- Joins a robot's water pipe to the monitor above it.
- Datum: the joint's face, on the vertical pipe axis.
- Above: the monitor's DN80 PN16 flange, 200 mm across and 20 mm thick, with a 2 mm full-face gasket. Eight M16 × 40 bolts come down through it on a 160 mm circle, the first 22.5 degrees from the robot's cross axis.
- Below: a stainless elbow, 88.9 mm outside with a 3 mm wall, ends 34.8 mm under the datum.
- Two upright support plates carry the joint from below. They stand 60 to 70 mm to each side of the axis, are 110 mm long and end 20 mm under the datum.
- Water at 8 bar with surges to 12. The jet pushes sideways with 1.6 kN, 150 mm above the joint.
- Mine water, 60 a year.

Four of the bolts come down partly over the support plates, so nuts have no room there. The flange therefore has eight M16 threads of its own. It is 20 mm thick, and a 40 mm bolt finds about 18 mm of thread without reaching the plates.

It is turned from 304 stainless, which welds to the elbow and stands mine water unpainted. The bore is 82.9 mm, the same as the elbow's, so the flow meets no step. Below the plate a conical neck tapers from 104 to 89.9 mm and ends at the elbow. There the two walls are nearly equal, and the butt weld lies away from the thick plate.

At 12 bar the water lifts the joint with 6,220 mm² × 1.2 = 7.5 kN, or 0.93 kN a bolt. The jet tips it with 1.6 kN × 150 mm = 240 N·m, which adds up to 4 × 240 / (8 × 0.16) = 750 N on the outermost bolt. That makes 1.7 kN, little for an M16. The support plates are welded to the underside.

CAD program (FreeCAD, mm):

```python
"""Feed flange."""

import math
import FreeCAD as App
import Part
from FreeCAD import Vector

HULL_TOP = 415
SKIM = 0.4  # ground off the hull's rim and lids
RIM_T = 25 - SKIM
RIM_TOP = HULL_TOP + RIM_T
LIDS = {"Front lid": (15, 10, 5, 3), "Battery lid": (15, 10, 5, 3), "Motor lid": (20, 10, 5, 5), "Service lid": (12, 8, 2, 4)}  # plate, screw size, screw spaces across and along
LID_T = {name: plate - SKIM for name, (plate, *_) in LIDS.items()}
MOTOR_LID_TOP = RIM_TOP + LID_T["Motor lid"]
FEED_D = 88.9
FEED_WALL = 3
FEED_R = 76
WYE_D = 92
FLANGE_D = 200
FLANGE_PCD = 160
FLANGE_T = 20
FLANGE_Z = 620
SADDLE_T = 4
FEED_Z = MOTOR_LID_TOP + SADDLE_T + WYE_D / 2
THROUGH = 1500


def half_section(*corners):
    """The sketch of a round piece: corners are (diameter, z) or (diameter, z, chamfer)."""
    at = [Vector(c[0] / 2, 0, c[1]) for c in corners]
    points = []
    for k, corner in enumerate(corners):
        ends = (at[k - 1], at[(k + 1) % len(at)])
        points += [at[k] + (end - at[k]).normalize() * corner[2] for end in ends] if len(corner) > 2 else [at[k]]
    return Part.Face(Part.makePolygon(points + points[:1]))


def polar(centre, radius, angle):
    return centre[0] + radius * math.cos(angle), centre[1] + radius * math.sin(angle)


def bolt_circle(pcd, count, start=45):
    return [polar((0, 0), pcd / 2, math.radians(start + 360 * k / count)) for k in range(count)]


def holes(d, places):
    return [Part.makeCylinder(d / 2, 2 * THROUGH, Vector(x, y, -THROUGH)) for x, y in places]


bore, neck = FEED_D - 2 * FEED_WALL, FEED_Z + FEED_R - FLANGE_Z
profile = half_section((bore, neck), (FEED_D + 1, neck), (104, -FLANGE_T), (FLANGE_D, -FLANGE_T, 1), (FLANGE_D, 0, 1), (bore, 0, 1))
flange = profile.revolve(Vector(0, 0, 0), Vector(0, 0, 1), 360)
flange = flange.cut(holes(16, bolt_circle(FLANGE_PCD, 8, 22.5)))

result = flange
Part.show(result)
```
